- Inside a robotic mower's sealed chassis, a caster's stem comes up through a hollow tower. Keep the water that follows the stem out of the chassis.
- Heights count from the tower's top, in mm.
- Tower: plastic, 22 across at its top and 22.2 at 10 below.
- Above the tower, the stem turns without end and drops by 10. A loose 20 mm washer lies round it up to +4, and it carries a 16 mm cross pin at +15.5 and an 8 mm magnet that ends at +23.
- The chassis lid's underside is at +27.
- A sensor board reads the magnet from the side. Its edge is 13 from the stem's axis, at +18.8 to +20.4.
- No pressure beyond splashes and hose water from below; 0 to 40 °C.
- It must come off by hand for service and go on without tools.
- 40,000 a year.

The stem moves, but the tower doesn't, so the simplest seal is a closed cap over the whole stem end. Nothing then rubs, and the magnet still works through the rubber.

The cap is pressed in EPDM, which resists water and ageing and stretches over the tower without tools. Its wall grows from 1.2 mm at the crown to about 1.6 near the mouth. It grips the upper 10 mm of the tower, where its bore is about 0.25 mm smaller in radius; a short flare at the mouth starts it.

Inside, the radius is 10.5 mm at the crown and a little more below, so the 20 mm washer turns freely. The outside is just under 12 mm in radius at the sensor board, which leaves about 1 mm.

The crown ends at +27, level with the lid's underside, so the closed lid stops the boot from creeping off. The inside ends at 25.8, clear of the magnet at 23.

CAD program (CadQuery, mm):

```python
"""Stem boot. Stretched over a caster's tower, whose top lies at z = 0, it shuts the stem out of the sealed room; the lid keeps it on."""

import cadquery as cq

LID_Z = 151
TOWER_TOP = 124
TOWER_D, BOOT_GRIP, BOOT_T = 22, 10, 1.2

mouth, crown, top = TOWER_D / 2 - 0.15, TOWER_D / 2 - 0.5, LID_Z - TOWER_TOP
boot = (
    cq.Workplane("XZ")
    .polyline([
        (mouth + 0.5, -BOOT_GRIP),
        (mouth + BOOT_T + 0.4, -BOOT_GRIP),
        (crown + BOOT_T, top),
        (0, top),
        (0, top - BOOT_T),
        (crown, top - BOOT_T),
        (mouth, 1 - BOOT_GRIP),
    ])
    .close()
    .revolve(360, (0, 0, 0), (0, 1, 0))
)
boot = boot.faces("|Z").faces(">Z[-2]").edges("%CIRCLE").fillet(0.8)  # inside of the crown
boot = boot.faces(">Z").edges("%CIRCLE").fillet(2)  # outside of the crown

result = boot
```
